A rubber seal lip needs a stiff carrier that closes the gap between the two rings of a ball bearing and stays in the outer one for life. Heights are from the shoulder it rests on, outward positive.

- Outer ring: 68 mm bore below the shoulder, 70.8 mm mouth above it. Behind the mouth is a 72 mm groove, from the shoulder to 1.5 mm.
- Inner ring: 52.3 mm, turning. The bonded lip needs at least 2.5 mm of radial room beside it.
- Rubber 0.8 mm thick lines the underside and must not hang below the shoulder there.
- The ball cage turns 0.6 mm below the shoulder; a disc turns 2.2 mm above it.
- Grease pushes outward at about 1 bar during filling.
- 200,000 a year.

Grease at 1 bar on the ring between 52.3 and 70.8 mm pushes with about 180 N, so the core has to be locked in. I stamp it from 0.5 mm DC01, soft enough to crimp, and phosphate it so the rubber bonds.

It is pressed with an upright rim of 70.6 mm, which passes the 70.8 mm mouth. Once seated, the rim is spread to 40° from the flat. Its edge then bears on the groove's 72 mm floor, 0.6 mm a side behind the mouth, and on the front wall, where it overlaps the mouth by 0.28 mm a side.

The web is dished up by 0.8 mm, exactly the rubber's thickness, so the lining ends level with the shoulder. Its top is at 1.3 mm, 0.9 mm below the turning disc. The 58 mm bore leaves 2.85 mm beside the inner ring for the lip.

The part in CadQuery (millimetres):

```python
"""Seal core. Drawn as crimped: it sits on the outer ring's shoulder, with its rim spread behind the mouth."""

import math
import cadquery as cq

SEAL_GROOVE_D = 72
SEAL_GROOVE_W = 1.5
CORE_BORE, CORE_T, CORE_BEND = 58, 0.5, 0.5
CORE_DISH_D, CORE_DISH, CORE_FLARE = 65, 0.8, 40  # dished web, and the angle to which the rim is crimped in the groove
CORE_WEB = [(r, z + CORE_T / 2) for r, z in ((CORE_BORE / 2, CORE_DISH), (CORE_DISH_D / 2, CORE_DISH), (CORE_DISH_D / 2 + CORE_DISH, 0))]


def tan(degrees):
    return math.tan(math.radians(degrees))


def core_rim():
    """Foot and tip of the middle line of the crimped rim, whose edge bears on the groove's floor and on its front wall."""
    flare = math.radians(CORE_FLARE)
    r, z = (SEAL_GROOVE_D - CORE_T * math.sin(flare)) / 2, SEAL_GROOVE_W - CORE_T / 2 * math.cos(flare)
    return [(r - (z - CORE_T / 2) / tan(CORE_FLARE), CORE_T / 2), (r, z)]


middle = CORE_WEB + core_rim()

# steps from the middle line to the sheet's upper side; the dish slopes at 45 degrees
half = CORE_T / 2
flare = math.radians(CORE_FLARE)
steps = [
    (0, half),
    (half * tan(45 / 2), half),
    (half * tan(45 / 2), half),
    (-half * tan(CORE_FLARE / 2), half),
    (-half * math.sin(flare), half * math.cos(flare)),
]
upper = [(r + dr, z + dz) for (r, z), (dr, dz) in zip(middle, steps)]
lower = [(r - dr, z - dz) for (r, z), (dr, dz) in zip(middle, steps)]

# each bend has CORE_BEND on its inside and a sheet's thickness more on its outside
inside, outside = CORE_BEND, CORE_BEND + CORE_T
bends = list(zip(upper[1:4], (outside, inside, inside))) + list(zip(lower[1:4], (inside, outside, outside)))

profile = cq.Sketch().polygon(upper + lower[::-1] + upper[:1])
for (r, z), radius in bends:
    profile = profile.reset().vertices(cq.selectors.NearestToPointSelector((r, z, 0))).fillet(radius)
profile.reset()

result = cq.Workplane("XZ").placeSketch(profile).revolve(360, (0, 0, 0), (0, 1, 0))
```
